An air conditioner's front cover is a flat 0.8 mm sheet, held on its left edge by only three screws. Something must press that edge evenly on its gasket and hide the joint.

Datum: the corner where the plane of the cover's front meets the outer face of the case's side. The case is 750 mm high.

- M4 screws stand 9 mm in from the side, at heights 52, 375 and 680 mm, and may be 0.4 mm out.
- The cover's edge lies 1 mm in. Under it is a soft foam gasket 18.5 mm wide, to be held at 1 mm from 1.5 mm.
- The case's side begins 1.8 mm behind the cover's front. A mounting angle lies on it from 11.2 mm back.
- Grille openings begin 36 mm in from the side and must stay free.
- Air pressure pushes this edge outward with up to 25 N.
- It is seen and touched inside the cabinet.
- Make 4,000 a year.

With screws more than 300 mm apart, a flat edge would bow between them. An angle spreads their pull, so I bend one from 0.8 mm galvanised steel, 750 mm long, and powder-coat it because it is seen. Its second moment of area is about 220 mm⁴, against 0.8 mm⁴ for a flat strip as wide.

The face reaches 18.5 mm in from the side, over practically the whole gasket, and stays 17.5 mm short of the grille.

The return reaches 10 mm back. It covers the cover's edge and the gasket and laps 8.2 mm over the side. It ends 1.2 mm before the mounting angle. The return and the angle's leg may each be 0.2 mm out, as is usual for bent sheet. A return of 11 mm would leave only 0.2 mm, so the strip could strike the angle and stand off the cover.

Three 5 mm holes give the M4 screws 0.5 mm of play each way, for threads that are 0.4 mm out. How even the squeeze is midway between screws should be measured on the first unit.

The part in CadQuery (millimetres):

```python
"""Left edge strip.

The origin lies in the plane of the side's outer face, at the case's mid-height and 100 mm behind the cover's front.
x runs inward from the side, y to the rear and z up.
"""

import cadquery as cq

HEIGHT, DEPTH = 750, 200  # of the air conditioner's case, from the cover's front to its back
BOTTOM = 35  # the case's underside, on the scale of PANEL_SCREW_Z
MID = BOTTOM + HEIGHT / 2
T = 0.8
EDGE = 9  # from the side's outer face to the screws
FRONT = -DEPTH / 2
STRIP_FACE = 18.5
STRIP_RETURN = 10  # ends 1.2 before the mounting angle
PANEL_SCREW_Z = (87, MID, 715)
M4_WIDE = 5

strip = (
    cq.Workplane("XY")
    .polyline([
        (0, FRONT + STRIP_RETURN),
        (0, FRONT),
        (STRIP_FACE, FRONT),
        (STRIP_FACE, FRONT - T),
        (-T, FRONT - T),
        (-T, FRONT + STRIP_RETURN),
    ])
    .close()
    .extrude(HEIGHT / 2, both=True)
)
strip = strip.edges("|Z").edges(cq.selectors.NearestToPointSelector((0, FRONT, 0))).fillet(T)
strip = strip.edges("|Z").edges(cq.selectors.NearestToPointSelector((-T, FRONT - T, 0))).fillet(2 * T)

holes = (
    cq.Workplane("XZ", origin=(0, FRONT, 0))
    .pushPoints([(EDGE, z - MID) for z in PANEL_SCREW_Z])
    .circle(M4_WIDE / 2)
    .extrude(4, both=True)
)

result = strip.cut(holes)
```
